In our pallet truck's lifting frame a cross shaft turns in two welded side plates. The plates' holes are laser cut before welding and won't be bored afterwards, so they end up slightly out of line. I need the piece that seats a bearing in each.

Datum: hole axis and the plate's inner face.
- Plate: 15 thick, hole 50.2.
- Bearing: GE 25 spherical plain type, outer ring 42 × 16. It swivels, and goes in from the inner side with its middle 4 mm outward of the plate's inner face.
- Shaft end, 55 in diameter: stands 8 inward of the plate's inner face.
- A fixed post lies 5 beyond the plate's outer face.

Load: 24 kN across the axis, always toward the same side. The shaft turns about 48° at each lift. 400 a year.

The swivelling bearing forgives plates that are out of line, so the housing only has to give a round seat in a rough hole. I turn it from C45, with a 50 mm spigot that leaves 0.1 all round for retaining compound. The 24 kN always presses the same way, so the compound mainly has to stop creep. Over 50 × 14 mm of spigot the pressure is 34 MPa.

A flange, 58 across and 4 thick, rests on the plate's inner face. It sets the depth and keeps 4 mm from the shaft's end. The far end is flush with the plate, clear of the post.

The bearing's seat is 41.98, a light press, and 16 deep from the flange's face. That puts the bearing's middle 4 mm into the plate, as asked. A lip with a 37 mm bore closes the far side, so the ring is pressed to a shoulder and can't walk outward. The wall round the ring is 4 mm, backed by the plate.

The part in FreeCAD (millimetres):

```python
"""Bearing housing. Set in the welded side plate (the cheek) with retaining compound; the shaft's load always presses it to the same side. Its bearing swivels, so the two plates need not be in line. z = 0 is the plate's inner face, and z points outward."""

import FreeCAD as App
import Part
from FreeCAD import Vector

CHEEK_T = 15
SHAFT_BEARING, HOUSING = (25, 42, 20, 16), (50, 58, 4)  # GE 25: bore, outside, widths of the rings; its housing: spigot, flange, the flange's thickness
TIGHT = 0.02


def turned(profile):
    """Revolves (radius, z) points about z."""
    points = [Vector(r, 0, z) for r, z in profile]
    face = Part.Face(Part.makePolygon(points + points[:1]))
    return face.revolve(Vector(0, 0, 0), Vector(0, 0, 1), 360)


(spigot, flange, thick), seat = HOUSING, (SHAFT_BEARING[1] - TIGHT) / 2
floor = SHAFT_BEARING[3] - thick
part = turned([(seat + 0.5, -thick), (flange / 2 - 0.5, -thick), (flange / 2, 0.5 - thick), (flange / 2, 0), (spigot / 2, 0), (spigot / 2, CHEEK_T - 1), (spigot / 2 - 1, CHEEK_T),
               (seat - 2.5, CHEEK_T), (seat - 2.5, floor), (seat, floor), (seat, 0.5 - thick)])

result = part
Part.show(result)
```
